We need the front closure of a guided air cylinder. x = 0 is its joint with the 83 x 36 mm body, positive outward; y from the middle, z from the underside.

- Body bore 20.04 mm at z 17; O-ring 17 x 1.5. A stop ring, 13.2 to 18 mm in diameter, lands at x = -7.5 with 1.2 kN; air must still pass.
- Piston rod 10 mm, in a 10 x 12 x 10 bush and a self-retaining seal, 10 x 14 x 4.3. Its sealing track ends at x = 11.9 when retracted.
- Guide rods 14 mm at y ±29, z 18.5, each with a 14 x 17 x 3.2 snap-in wiper; the cap doesn't guide them.
- M4 threads in the body at (35, 4.5), (35, 31.5), (±15, 17); 4 mm dowel, 4 mm proud, at (-35, 31).
- M5 port on the -y side; switch cables leave within 8 mm of the middle, on top.

10 bar, proof 15, dusty outside. Yearly need: 1,500.

Bush, seal and air passage compete for length around one rod. The cap may not outgrow the sealing track, so it is 11 mm thick and the bush moves back into a 7.5 mm spigot.

That leaves little room for air. A 1.6 mm hole runs beside the bush at 7.4 mm radius, with 0.6 mm of metal to the bush seat and 0.65 mm to the O-ring groove. It meets a 2 mm riser from the 3.6 mm duct behind the M5 port. The riser is drilled from the underside, where a 2.5 mm steel ball, pressed into a 2.45 mm seat, closes it. The riser stands 0.6 mm behind the port's axis, which keeps it 0.8 mm clear of the seal's seat. A groove in the spigot's face passes air round the landed stop ring.

The seal's seat is open to the front, with a 30° lead-in and a groove for its bead, so a fitter pushes it in by hand. The wipers snap in the same way.

Milling from 6061-T6 flat bar suits the straight drillings. The guide holes are 15 mm and don't touch the rods.

The part in build123d (millimetres):

```python
"""Front cap."""

import math
from build123d import *

BORE = 20
PISTON_Z = 17  # the bore lies low, clear of the sensor slots
GUIDE_Y = 29
GUIDE_Z = 18.5
CORE = {4: 3.3, 5: 4.2, 6: 5.0, 8: 6.8}
DRILL_POINT = 140
LEAD_IN = 0.3
EDGE = 0.3
WIDTH = 83
HEIGHT = 36
CORNER_R = 1
SLOT_DEPTH = 6.5
NOTCH_W = 16
CHANNEL_DEPTH = 1  # along the underside
BORE_LEAD = 0.8  # default of funnel(); the lead-ins of this cap take LIP_LEAD instead
CAP_T = 11
CAP_INSET = 0.2
GUIDE_CLEAR_D = 15
CAP_SCREW_CLEAR = 4.5
CORNER_SCREW_Y = 35
CORNER_SCREW_Z = (4.5, 31.5)
INNER_SCREW_Y = 15
HEAD_SINK_D = 7.5
HEAD_DEPTH = 4.1
CORNER_RECESS_R = 4.3
DOWEL_AT = {1: (-35, 31), -1: (-24, 31)}  # front, rear: unlike, so that each cap fits one end only
DOWEL_CLEAR = 4.2
DOWEL_ROOM = 5
SPIGOT_D = BORE - 0.05
SPIGOT_L = {1: 7.5, -1: 6}  # front, rear: the front one holds the rod bush
SPIGOT_LEAD = 0.5
CORD_GROOVE_W = 2
CORD_GROOVE_DEPTH = 1.15
CAP_RING_AT = {1: 4, -1: 3}  # front, rear: from the joint face
PORT_THREAD = 5  # M5 x 0.8 air port to ISO 16030
PORT_Z = 6.5
FRONT_PORT_X = 5  # from the joint face
REAR_PORT_X = 6.5
PORT_TAP = 6
PORT_DRILL = 7.5
DUCT_D = 3.6
DUCT_PAST = 1  # beyond the riser
RISER_D = 2
RISER_X = {1: FRONT_PORT_X - 0.6, -1: REAR_PORT_X}  # front, rear: the front one keeps clear of the seal's seat
BALL_SEAT_D = 2.45
BALL_SEAT_DEPTH = 2.9
FEED_D = 1.6  # takes the air past the rod bush
FEED_R = 7.4
VENT_W = 3  # lets the air round the seated buffer
VENT_DEPTH = 1
FACE_RECESS_D = 19
FACE_RECESS_DEPTH = 1
ROD_CLEAR_D = 11
SEAL_SEAT_D = 14  # H8, open to the front: the seal's face lies flush in the floor of the recess
SEAL_SEAT_DEPTH = 3.8  # under the recess
SEAL_GROOVE_D = 15.2  # takes the bead that holds the seal
SEAL_GROOVE_W = 1.2
WIPER_NECK_D = 16
WIPER_GROOVE_D = 17
WIPER_GROOVE_W = 2.6
LIP_NECK = 0.8  # wall in front of the seal's and the wipers' grooves
LIP_LEAD = 0.4  # 30 degree lead-in on that wall
ROD_BUSH_D = 12  # wrapped composite
ROD_BUSH_L = 10
GUIDES = [(-GUIDE_Y, GUIDE_Z), (GUIDE_Y, GUIDE_Z)]
CORNER_SCREWS = [(CORNER_SCREW_Y, z) for z in CORNER_SCREW_Z]
INNER_SCREWS = [(-INNER_SCREW_Y, PISTON_Z), (INNER_SCREW_Y, PISTON_Z)]
CAP_W = WIDTH - 2 * CAP_INSET
CAP_H = HEIGHT - 2 * CAP_INSET
SEAL_SEAT_X = CAP_T - FACE_RECESS_DEPTH - SEAL_SEAT_DEPTH
RISER_TOP = PISTON_Z - ROD_CLEAR_D / 2 + 0.5
UNDER_TOP = (Align.CENTER, Align.CENTER, Align.MAX)


def tan(degrees):
    return math.tan(math.radians(degrees))


def point_length(d):
    """Length of a drill's cone."""
    return d / 2 / tan(DRILL_POINT / 2)


def facing(x, way, spots):
    """Planes at the spots (y, z) of a face at x that looks along way * x."""
    return [Plane((x, y, z), x_dir=(0, 1, 0), z_dir=(way, 0, 0)) for y, z in spots]


def half_section(corners):
    """Half section of a round piece about z, from its corners (diameter, z)."""
    with BuildSketch(Plane.XZ) as section:
        with BuildLine():
            Polyline([(d / 2, z) for d, z in corners], close=True)
        make_face()
    return section.sketch


def stepped_hole(*corners):
    """The room of a hole under z = 0, from its corners (diameter, depth)."""
    floor = [(0, corners[-1][1])] if corners[-1][0] else []
    with BuildPart() as room:
        revolve(half_section([(d, -depth) for d, depth in [(0, 0), *corners, *floor]]), Axis.Z)
    return room.part


def mouth(d, at=0, lead=LEAD_IN):
    """Corners of a chamfered mouth."""
    return [(d + 2 * lead, at), (d, at + lead)]


def funnel(d, at=0, lead=BORE_LEAD):
    """Corners of a 30 degree lead-in for a seal or a press fit."""
    return [(d + 2 * lead * tan(30), at), (d, at + lead)]


def drilled(d, depth):
    """Corners of a drilled hole's end."""
    return [(d, depth), (0, depth + point_length(d))]


def tapped(size, thread, depth, at=0, lead=LEAD_IN):
    """Corners of a blind tapped hole that begins at a depth."""
    return [*mouth(size, at, lead), (size, thread), (CORE[size], thread), *drilled(CORE[size], depth)]


def rounded_block(w, h, x0, x1):
    """The housing's plain section from x0 to x1, with the edges of both ends broken."""
    with BuildPart() as block:
        with BuildSketch(Plane.YZ.offset(x0)):
            with Locations((0, HEIGHT / 2)):
                RectangleRounded(w, h, CORNER_R)
        extrude(amount=x1 - x0)
        chamfer([e for f in block.faces().filter_by(Axis.X) for e in f.edges()], EDGE)
    return block.part


def cap_blank(way, port_x):
    """What both caps share. The joint face is x = 0, the outer face way * CAP_T, and the spigot points the other way."""
    outer, length = way * CAP_T, SPIGOT_L[way]
    root = BORE - 2 * CORD_GROOVE_DEPTH
    near, far = CAP_RING_AT[way] - CORD_GROOVE_W / 2, CAP_RING_AT[way] + CORD_GROOVE_W / 2
    with BuildPart() as cap:
        add(rounded_block(CAP_W, CAP_H, min(0, outer), max(0, outer)))
        # Notch for the switch cables, and the underside's channel
        with BuildSketch(Plane.YZ):
            with Locations((0, HEIGHT)):
                Rectangle(NOTCH_W, 2 * SLOT_DEPTH)
            Rectangle(NOTCH_W, 2 * CHANNEL_DEPTH)
        extrude(amount=outer, mode=Mode.SUBTRACT)
        round_notch = cap.edges().filter_by_position(Axis.Y, -NOTCH_W / 2, NOTCH_W / 2).filter_by_position(Axis.Z, HEIGHT / 2, HEIGHT - 1)
        chamfer(round_notch.filter_by_position(Axis.X, outer - 0.1, outer + 0.1), EDGE)
        with BuildSketch(Plane.YZ):
            with Locations([(y, HEIGHT - CAP_INSET) for y in (-NOTCH_W / 2, NOTCH_W / 2)]):
                RegularPolygon(EDGE, 4)  # breaks the notch's upper edges
        extrude(amount=outer, mode=Mode.SUBTRACT)
        # Spigot with its O-ring groove, and the air groove in its face
        spigot = facing(0, -way, [(0, PISTON_Z)])[0]
        profile = [(0, 0), (SPIGOT_D, 0), (SPIGOT_D, near), (root, near), (root, far), (SPIGOT_D, far), (SPIGOT_D, length - SPIGOT_LEAD), (SPIGOT_D - 2 * SPIGOT_LEAD, length), (0, length)]
        revolve(spigot * half_section(profile), Axis(spigot.origin, spigot.z_dir))
        with Locations((-way * length, 0, PISTON_Z)):
            Box(2 * VENT_DEPTH, VENT_W, BORE, align=UNDER_TOP, mode=Mode.SUBTRACT)
        # Screws: open recesses in the far corners, counterbores beside the bore
        reach = 4 * CORNER_RECESS_R
        with BuildSketch(Plane.YZ.offset(outer)):
            for y, z in CORNER_SCREWS:
                out = reach / 2 - CORNER_RECESS_R
                with Locations((y + out, z + math.copysign(out, z - HEIGHT / 2))):
                    RectangleRounded(reach, reach, CORNER_RECESS_R)
        extrude(amount=-way * HEAD_DEPTH, mode=Mode.SUBTRACT)
        with Locations(facing(outer, way, CORNER_SCREWS)):
            Hole(CAP_SCREW_CLEAR / 2, CAP_T)
        with Locations(facing(outer, way, INNER_SCREWS)):
            CounterBoreHole(CAP_SCREW_CLEAR / 2, HEAD_SINK_D / 2, HEAD_DEPTH, CAP_T)
        with Locations(facing(0, -way, [DOWEL_AT[way]])):
            add(stepped_hole(*mouth(DOWEL_CLEAR), *drilled(DOWEL_CLEAR, DOWEL_ROOM)), mode=Mode.SUBTRACT)
        # The guide rods pass with room to spare
        with Locations(facing(0, -way, GUIDES)):
            add(stepped_hole(*mouth(GUIDE_CLEAR_D), (GUIDE_CLEAR_D, CAP_T)), mode=Mode.SUBTRACT)
        # Port, duct under the guide rod, and riser to the centre with the seat of its ball
        with Locations(Plane((way * port_x, -CAP_W / 2, PORT_Z), z_dir=(0, -1, 0))):
            add(stepped_hole(*tapped(PORT_THREAD, PORT_TAP, PORT_DRILL)), mode=Mode.SUBTRACT)
            add(stepped_hole((DUCT_D, 0), *drilled(DUCT_D, CAP_W / 2 + DUCT_PAST)), mode=Mode.SUBTRACT)
        with Locations(Plane((way * RISER_X[way], 0, CHANNEL_DEPTH), z_dir=(0, 0, -1))):
            add(stepped_hole(*mouth(BALL_SEAT_D), (BALL_SEAT_D, BALL_SEAT_DEPTH), (RISER_D, BALL_SEAT_DEPTH), *drilled(RISER_D, RISER_TOP - CHANNEL_DEPTH)), mode=Mode.SUBTRACT)
    return cap.part


def snap_groove(neck, groove, width, at=0):
    """Corners of the lead-in, neck and groove that a lip ring snaps into."""
    near, far = at + LIP_NECK, at + LIP_NECK + width
    return [*funnel(neck, at, LIP_LEAD), (neck, near), (groove, near), (groove, far), (neck, far)]


with BuildPart() as cap:
    add(cap_blank(1, FRONT_PORT_X))
    # Seat of the rod bush, H7, and the air feed beside it
    with Locations(facing(-SPIGOT_L[1], -1, [(0, PISTON_Z)])):
        add(stepped_hole(*mouth(ROD_BUSH_D), (ROD_BUSH_D, ROD_BUSH_L), (ROD_CLEAR_D, ROD_BUSH_L), (ROD_CLEAR_D, SPIGOT_L[1] + CAP_T)), mode=Mode.SUBTRACT)
    with Locations(facing(-SPIGOT_L[1], -1, [(0, PISTON_Z - FEED_R)])):
        add(stepped_hole((FEED_D, 0), *drilled(FEED_D, SPIGOT_L[1] + RISER_X[1])), mode=Mode.SUBTRACT)
    # Open seat of the rod seal, with the groove for its bead, and the grooves of the wipers
    with Locations(facing(CAP_T, 1, [(0, PISTON_Z)])):
        groove = snap_groove(SEAL_SEAT_D, SEAL_GROOVE_D, SEAL_GROOVE_W, FACE_RECESS_DEPTH)
        add(stepped_hole((FACE_RECESS_D, 0), (FACE_RECESS_D, FACE_RECESS_DEPTH), *groove, (SEAL_SEAT_D, CAP_T - SEAL_SEAT_X)), mode=Mode.SUBTRACT)
    with Locations(facing(CAP_T, 1, GUIDES)):
        add(stepped_hole(*snap_groove(WIPER_NECK_D, WIPER_GROOVE_D, WIPER_GROOVE_W)[:-1]), mode=Mode.SUBTRACT)

result = cap.part
```
